- Sits on a small crankshaft between the end of an eccentric and a tapered bearing. It passes the axial force across and stops a roller cage from wandering into the bearing.
- Datum: the eccentric's end face and the shaft axis.
- Shaft: 15.01 mm, with a ground relief beside the face.
- Eccentric: 24 mm diameter, 1.5 mm off the axis, edge chamfer 0.5.
- Bearing: its inner ring, 25 mm across, starts 1.5 mm from the face.
- Roller cage: 27.4 mm inside and 30.6 mm outside, centred on the eccentric, ending 0.1 mm short of the face.
- Surrounding bore: 34.97 mm, from 0.5 mm onward.
- Axial force: 2.7 kN at peak; the cage slides on it in grease.
- 60,000 needed yearly.

A flat ring 1.5 mm thick fills the gap between eccentric and bearing. Its 15.2 mm bore slips over the shaft with 0.19 mm of play; it needs no closer fit because the two faces clamp it.

The outside diameter is 30 mm. That reaches past the cage's inner edge round most of the turn, so the cage can't slip by, and leaves 2.5 mm to the surrounding bore.

The force is light. The eccentric's face offers about 230 mm² inside its chamfer, so 2.7 kN gives 12 MPa. Wear from the cage matters more, hence C45, hardened. Stamping suits a flat ring at 60,000 a year. Both faces are then ground, because thickness errors would shift the bearing's preload, and tumbling takes off the burr.

The part in CadQuery (millimetres):

```python
"""Thrust washer."""

import cadquery as cq

WASHER_D, WASHER_BORE, WASHER_T = 30, 15.2, 1.5

washer = (
    cq.Workplane("XY")
    .circle(WASHER_D / 2)
    .circle(WASHER_BORE / 2)
    .extrude(WASHER_T)
)

result = washer
```
